- Joins two feet of a lifting table and carries part of its hydraulic unit. Each table has one at the front and one at the rear.
- The feet are 80 mm square tubes, 100 mm high with their top plates, on 300 mm centres. The tie fits between them.
- A 5 mm tray lies under both ties, its top 50 mm above the floor. It holds a 6.5 kg pump.
- On the front tie's front face hangs a 1.2 kg valve, by two M5 screws 98 mm apart about the middle, 70 mm above the floor. The screws reach 6 mm past the valve's plate.
- Hoses pass below the tray.
- Oil and welding dust.
- 120 a year; front and rear should be the same part.

Feet on 300 mm centres and 80 mm wide leave 220 mm between them, so that is the sawn length. The weights are small. What settles the section is the valve's thread and the welds.

I take 40 × 40 mm square tube in S235. Lying on the tray, it reaches from 50 to 90 mm above the floor. That puts its middle at 70 mm, where the valve's screws are wanted, and leaves 10 mm below the top of the feet.

The wall is 5 mm, so that an M5 thread can be cut straight into it: 5 / 0.8 gives six turns. A 3 mm wall would give fewer than four, and a nut inside a closed tube could not be held. The holes go through one wall only, and the screws end in the hollow.

Both ties get the two threads, though the rear one doesn't use them. One part to saw and drill is worth more than two holes saved.

The model, in CadQuery:

```python
"""Lift tie, drawn on end: z runs from foot to foot, -x is the front and y is up.
The origin is the middle of the section at the left foot, seen from the front, 70 mm above the floor."""

import cadquery as cq

wide = 40
high = 40
wall = 5
length = 220

outside = (
    cq.Workplane("XY")
    .box(wide, high, length, centered=(True, True, False))
    .edges("|Z")
    .fillet(1.5 * wall)
)
inside = (
    cq.Workplane("XY")
    .box(wide - 2 * wall, high - 2 * wall, length, centered=(True, True, False))
    .edges("|Z")
    .fillet(0.5 * wall)
)
taps = (
    cq.Workplane("YZ", origin=(-wide / 2, 0, length / 2))
    .rarray(1, 98, 1, 2)
    .circle(5 / 2)
    .extrude(wall)
)

result = outside.cut(inside).cut(taps)
```
